Debris basket for a pool robot: this is its frame, 80,000 a year. Datum: middle of the bottom edge, z up.

Four filter panels, 5 mm thick, snap in from outside: 170 x 146 mm on the long sides, 106 x 146 mm on the short ones, centred at z = 93. Their barbs catch an edge 3.5 mm inside the panel's outline, 2.3 mm behind its back at the lowest hook and 3.5 mm at the top one. A clogged panel is pulled outward with up to 8 kPa.

The bottom door, 208 x 140 mm, hangs on 3 mm pins at y = 74.5, z = 6, and hooks on at the front at z = 14.5. A lid closes the top at z = 195.4; its skirt leaves 184.4 x 116.4 mm. The handle turns on 4 mm pins at x = 0, z = 184.2 and lifts about 45 N.

Guides leave 209.6 x 141.6 mm. Behind the basket they stand only at x = ±36 and ±72, in front only at ±80. At least 3.5 litres must fit.

The panels make up most of the sides, so the frame is a box of posts and rims. A clogged long panel pulls with about 0.008 x 165 x 141 = 190 N, outward, where only its barbs hold it. Each window therefore has a ledge 3.5 mm wide for the barbs to grip from inside, and a rim 6 mm deep that keeps the panel square.

I mould it in PP, which is tough, stands chlorine and lets wet leaves slip out. The wall is 1.8 mm at the foot and grows to about 3.3 mm at the top, because the core draws downward with half a degree of draft. Four slides form the windows.

A flange of 208 x 140 mm at the foot runs in the guides with 0.8 mm a side, and one of the same size stands at the top. Hinge lugs stand at the rear corners, clear of the guides, and also stop the open door.

The collar is 184 x 116 mm at its root and 0.3 mm less at its top, which leaves the lid's skirt about 0.35 mm a side. Inside it, two blocks take the handle's pins. About 4.2 litres remain for debris.

CAD program (build123d, mm):

```python
"""Basket frame."""

import math
from build123d import *

DRAFT = 0.7
DUCT_Z = 232
BASKET_Z, BASKET_L, BASKET_W, BASKET_H, BASKET_RIB, BASKET_WALL, COLLAR = 36.6, 208, 140, 178, 6, 2.2, (184, 116)
WINDOW_Z = 93
WINDOW_H = 146
LONG_WINDOW = 170
SHORT_WINDOW = 106
BAIL_Z, DOOR_HINGE, DOOR_OPEN, CATCH_Z = 184.2, (74.5, 6), 100, 14.5
SEAT_W = 3.5


def shape(points):
    """A sketch from corners (u, v) or (u, v, radius)."""
    corners = [Vector(p[0], p[1]) for p in points]
    ends, edges = [], []
    for k, (p, c) in enumerate(zip(points, corners)):
        a, b = (corners[k - 1] - c).normalized(), (corners[(k + 1) % len(corners)] - c).normalized()
        if len(p) > 2 and p[2]:
            half = math.radians(a.get_angle(b)) / 2
            back = p[2] / math.tan(half)
            edges.append(Edge.make_three_point_arc(c + a * back, c + (a + b).normalized() * (p[2] / math.sin(half) - p[2]), c + b * back))
            ends.append((c + a * back, c + b * back))
        else:
            ends.append((c, c))
    edges += [Edge.make_line(ends[k - 1][1], e[0]) for k, e in enumerate(ends) if (ends[k - 1][1] - e[0]).length > 1e-6]
    return Face(Wire(edges))


def rect(u0, u1, v0, v1, r=0):
    return shape([(u0, v0, r), (u1, v0, r), (u1, v1, r), (u0, v1, r)])


def polar(r, angle, u=0, v=0):
    return u + r * math.cos(math.radians(angle)), v + r * math.sin(math.radians(angle))


def prism(sketch, axis, start, end, draft=DRAFT):
    """The sketch drawn out along X (sketch in y, z), Y (x, z) or Z (x, y). It narrows toward end by the draft."""
    plane = {"X": Plane.YZ.offset(start), "Y": Plane.XZ.offset(-start), "Z": Plane.XY.offset(start)}[axis]
    way = Vector(*(float(axis == n) for n in "XYZ")) * (end - start)
    solid = Solid.extrude(plane * sketch, way)
    sides = [f for f in solid.faces() if abs(f.normal_at().dot(way.normalized())) < 0.5]
    return solid.draft(sides, Plane(plane.origin, z_dir=way), draft) if draft else solid


def peg(d, axis, start, end, u=0, v=0, draft=DRAFT):
    """A round boss or core pin, d across at start."""
    at = {"X": (start, u, v), "Y": (u, start, v), "Z": (u, v, start)}[axis]
    plane = Plane(at, z_dir=Vector(*(float(axis == n) for n in "XYZ")) * (end - start))
    length = abs(end - start)
    return Solid.make_cone(d / 2, d / 2 - length * math.tan(math.radians(draft)), length, plane) if draft else Solid.make_cylinder(d / 2, length, plane)


def pair(*solids):
    """The solids and their mirror images on the left side."""
    return [*solids, *(s.mirror(Plane.YZ) for s in solids)]


def cut(*solids):
    add(list(solids), mode=Mode.SUBTRACT, clean=False)


def join(*solids):
    add(list(solids), clean=False)


WALL_X, WALL_Y = BASKET_L / 2 - BASKET_RIB, BASKET_W / 2 - BASKET_RIB
WINDOWS = [("Y", WALL_Y, LONG_WINDOW), ("X", WALL_X, SHORT_WINDOW)]
COLLAR_TOP, LUG_X = DUCT_Z - BASKET_Z, WALL_X - 4.5


def window(width, grow):
    return rect(-width / 2 - grow, width / 2 + grow, WINDOW_Z - WINDOW_H / 2 - grow, WINDOW_Z + WINDOW_H / 2 + grow, 4 + max(grow, -2))


def basket_ledge(z, thick):
    """A flange round the walls that thickens toward them."""
    return Solid.make_loft([Plane.XY.offset(z + h) * rect(inset - BASKET_L / 2, BASKET_L / 2 - inset, inset - BASKET_W / 2, BASKET_W / 2 - inset).outer_wire()
                            for inset, h in ((0, 0), (0, thick), (BASKET_RIB + 0.5, thick * 1.1))], ruled=True)


def basket_rooms():
    """What the main core leaves hollow."""
    x, y = COLLAR[0] / 2 - BASKET_WALL, COLLAR[1] / 2 - BASKET_WALL
    return [prism(rect(1.8 - WALL_X, WALL_X - 1.8, 1.8 - WALL_Y, WALL_Y - 1.8, 3), "Z", -1, BASKET_H - BASKET_WALL, 0.5), prism(rect(-x, x, -y, y, 6), "Z", COLLAR_TOP + 1, BASKET_H - 4, 0.5)]


def bail_bosses():
    return [prism(rect(-6, 6, s * (COLLAR[1] / 2 - 5), s * (COLLAR[1] / 2 - 1)), "Z", BASKET_H - BASKET_WALL, BAIL_Z + 6) for s in (-1, 1)]


def bail_pin_holes(d):
    return [peg(d, "Y", s * (COLLAR[1] / 2 - 5.5), s * (COLLAR[1] / 2 + 8), 0, BAIL_Z, 0) for s in (-1, 1)]


def door_pin_holes(d):
    return pair(peg(d, "X", LUG_X - 1, BASKET_L / 2 + 1, *DOOR_HINGE, 0))


y, z = DOOR_HINGE
stop = DOOR_OPEN - math.degrees(math.atan2(z, 4.5))
lug = shape([(WALL_Y - 1, 0), (BASKET_W / 2, 0), polar(4.4, -85, y, z), polar(4.4, -30, y, z), polar(4.4, 10, y, z), polar(4.4, stop, y, z), polar(9.5, stop, y, z), (WALL_Y - 1, 22)])
with BuildPart() as frame:
    with BuildSketch():
        RectangleRounded(2 * WALL_X, 2 * WALL_Y, 4)
    extrude(amount=BASKET_H)
    join(basket_ledge(0, BASKET_WALL), basket_ledge(BASKET_H, -BASKET_WALL), prism(rect(-COLLAR[0] / 2, COLLAR[0] / 2, -COLLAR[1] / 2, COLLAR[1] / 2, 8), "Z", BASKET_H, COLLAR_TOP, 0.5))
    for axis, wall, width in WINDOWS:  # rims that take the filter panels
        join(*(prism(window(width, 2.2), axis, s * (wall - 0.5), s * (wall + BASKET_RIB)) for s in (-1, 1)))
        cut(*(p for s in (-1, 1) for p in (prism(window(width, 0.2), axis, s * (wall + BASKET_RIB + 1), s * wall, 0.5), prism(window(width, -SEAT_W), axis, s * (wall + 1), s * (wall - 4.5)))))
    join(*pair(prism(lug, "X", LUG_X, WALL_X, 0.5)), prism(shape([(1 - WALL_Y, CATCH_Z - 3), (-WALL_Y - 5, CATCH_Z - 2.8), (-WALL_Y - 7, CATCH_Z - 0.6), (-WALL_Y - 7, CATCH_Z - 0.05), (1 - WALL_Y, CATCH_Z + 0.1)]), "X", -9, 9, 0))  # hinge lugs, catch
    cut(*basket_rooms())
    join(*bail_bosses())
    cut(*bail_pin_holes(3.95), *door_pin_holes(2.95))

result = frame.part
```
